If its control fails, a floating slider must be caught by a rubber tube, and this part holds that tube upright on a granite base. The tube is 24 mm outside, 12 mm inside and 29 mm long. Heights count from the granite. The slider's bore wall spans 22.2 to 52 mm and strikes the tube from any side; a table closes the bore from above at 52.5 mm. At full travel the slider's underside passes over the ground to within 9 mm of the tube's axis. A hit brings 2 J, absorbed in about 3 mm. The base has an M12 thread on the axis, 24 mm deep, in a 20 mm bush set 0.5 mm below the stone; it accepts 15 Nm. Ten are needed each year.

Two joules in 3 mm mean a peak of about 2 x 2 / 0.003 = 1,330 N if the force rises evenly. The post is turned in one piece from aluminium bar: stud, foot and pin.

The foot is 21 mm high, so the slider clears it by 1.2 mm, and the tube on top covers 21 to 50 mm. The pin is 12.4 mm thick and grips the 12 mm tube by stretching it. The hit acts about 15 mm above the pin's root and bends it with 20 Nm, or 107 MPa, well below the alloy's yield of about 275 MPa.

The foot is 30 mm across and rests on stone round the bush. Tightened to 15 Nm, the M12 stud pulls about 6,250 N. Over the foot's 15 mm radius that resists 94 Nm, against 48 Nm from the hit, so the post does not tip over. A smooth, round foot could not be tightened that far: a spanner would find no hold, and fingers fall short even of the 15 x 48 / 94 = 7.7 Nm below which the hit would tip the post. So two flats are milled on the foot, 27 mm across and reaching 10 mm down from its top. A 27 mm spanner passes the 24 mm tube, and below the flats the foot keeps its full 30 mm on the stone.

The model, in FreeCAD:

```python
"""Buffer post."""

import FreeCAD as App
import Part
from FreeCAD import Vector

RELIEF = {6: (0.7, 2), 12: (1.2, 4)}  # depth and width behind a turned thread
BUFFER_BORE = 12
BUFFER_H = 29
BUFFER_STRETCH = 0.4
BUFFER_FOOT_D, BUFFER_FOOT_H, BUFFER_STUD = 30, 21, 20
FLATS_W, FLATS_H = 27, 10  # spanner flats: width across, and reach down from the foot's top


def stud_profile(m, length):
    """A threaded stud under z = 0, with its chamfer and relief."""
    r, depth, relief = m / 2, *RELIEF[m]
    return [(0, 0), (0, -length), (r - depth, -length), (r, depth - length), (r, -relief), (r - depth, -relief), (r - depth, 0)]


height = BUFFER_FOOT_H + BUFFER_H
post = Part.makeCylinder((BUFFER_BORE + BUFFER_STRETCH) / 2, height)
top = [e for e in post.Edges if abs(e.CenterOfMass.z - height) < 1e-6]
post = post.makeChamfer(1, top)

foot = Part.makeCylinder(BUFFER_FOOT_D / 2, BUFFER_FOOT_H)
for x in (-FLATS_W / 2 - BUFFER_FOOT_D, FLATS_W / 2):
    corner = Vector(x, -BUFFER_FOOT_D / 2, BUFFER_FOOT_H - FLATS_H)
    foot = foot.cut(Part.makeBox(BUFFER_FOOT_D, BUFFER_FOOT_D, FLATS_H, corner))

points = [Vector(x, 0, z) for x, z in stud_profile(12, BUFFER_STUD)]
profile = Part.Face(Part.makePolygon(points + points[:1]))
stud = profile.revolve(Vector(0, 0, 0), Vector(0, 0, 1), 360)

result = foot.multiFuse([post, stud]).removeSplitter()
Part.show(result)
```
